The little finger of a prosthetic hand is carried by its motor tube, which sits in a rigid mount in the palm. Between tube and mount we want a seat that is firm when the finger grips but lets it swing about 3° sideways when knocked.

Set z = 0 at the clip on the tube, pointing to the fingertip. The tube is 12 mm in diameter. The mount's bore is 14 mm and at least 18 mm long, and starts at a flat seat at z = 1.5; a wall stands 8.6 mm to one side of the axis. The finger's housing begins at z = 23.5.

A carried bag pulls the finger forward with 50 N, and bends the tube in the up-and-down plane with 1.8 N m. Expect sweat and traces of grease. One per hand, 50 a year.

Stiff one way and soft the other calls for rubber that is left out at the sides. The sleeve has a solid pad above and below the tube and a 5.5 mm high window at each side, from the flange to 3 mm short of the front end.

Between the windows the pads are 10.7 mm wide at the tube. Over 18 mm of bore they see 6 × 1,800 N mm ÷ (10.7 × 18²), about 3 MPa, which rubber stands. NBR is chosen because grease may reach it.

A flange 1.5 mm thick lies between the tube's clip and the mount's seat, and takes the forward pull. It is 16.6 mm high and 14.4 mm wide, which clears the wall.

The bore is 11.8 mm, so it grips the 12 mm tube, and it opens to 12.1 mm at the front as a lead-in. The outside is 13.95 mm. It is press-moulded.

The model, in FreeCAD:

```python
"""Short sleeve."""

import FreeCAD as App
import Part
from FreeCAD import Vector

THROUGH = 100
GAP = 0.05
HOUSING_BACK = 11.5
TUBE_D = 12
SLEEVE_D, SLEEVE_BORE, SLEEVE_WINDOW, SLEEVE_NOSE, SLEEVE_FLANGE_T = 14, 11.8, 5.5, 3, 1.5
SLEEVE_FLANGE = (16.6, 14.4, 6.2)
RING_X = {"long": 40, "short": 35, "thumb": 24}


def sleeve_bore(size):
    """The hollow of a sleeve, with a lead-in for the tube."""
    length = RING_X[size] - HOUSING_BACK
    bore = Part.makeCylinder(SLEEVE_BORE / 2, length - 1)
    lead_in = Part.makeCone(SLEEVE_BORE / 2, (TUBE_D + 0.1) / 2, 1, Vector(0, 0, length - 1))
    return bore.fuse(lead_in)


size = "short"

length, d = RING_X[size] - HOUSING_BACK, SLEEVE_D - GAP

width, depth, radius = SLEEVE_FLANGE
flange = Part.makeBox(width, depth, SLEEVE_FLANGE_T, Vector(-width / 2, -depth / 2, 0))
corners = [e for e in flange.Edges if abs(e.CenterOfMass.z - SLEEVE_FLANGE_T / 2) < 1e-6]
flange = flange.makeFillet(radius, corners)

tube = Part.makeCylinder(d / 2, length - 1)
tip = Part.makeCone(d / 2, (d - 0.2) / 2, 1, Vector(0, 0, length - 1))
piece = flange.multiFuse([tube, tip]).removeSplitter()

piece = piece.cut(sleeve_bore(size))
window = Part.makeBox(
    SLEEVE_WINDOW,
    2 * THROUGH,
    length - SLEEVE_NOSE - SLEEVE_FLANGE_T,
    Vector(-SLEEVE_WINDOW / 2, -THROUGH, SLEEVE_FLANGE_T),
)
piece = piece.cut(window).removeSplitter()

result = piece
Part.show(result)
```
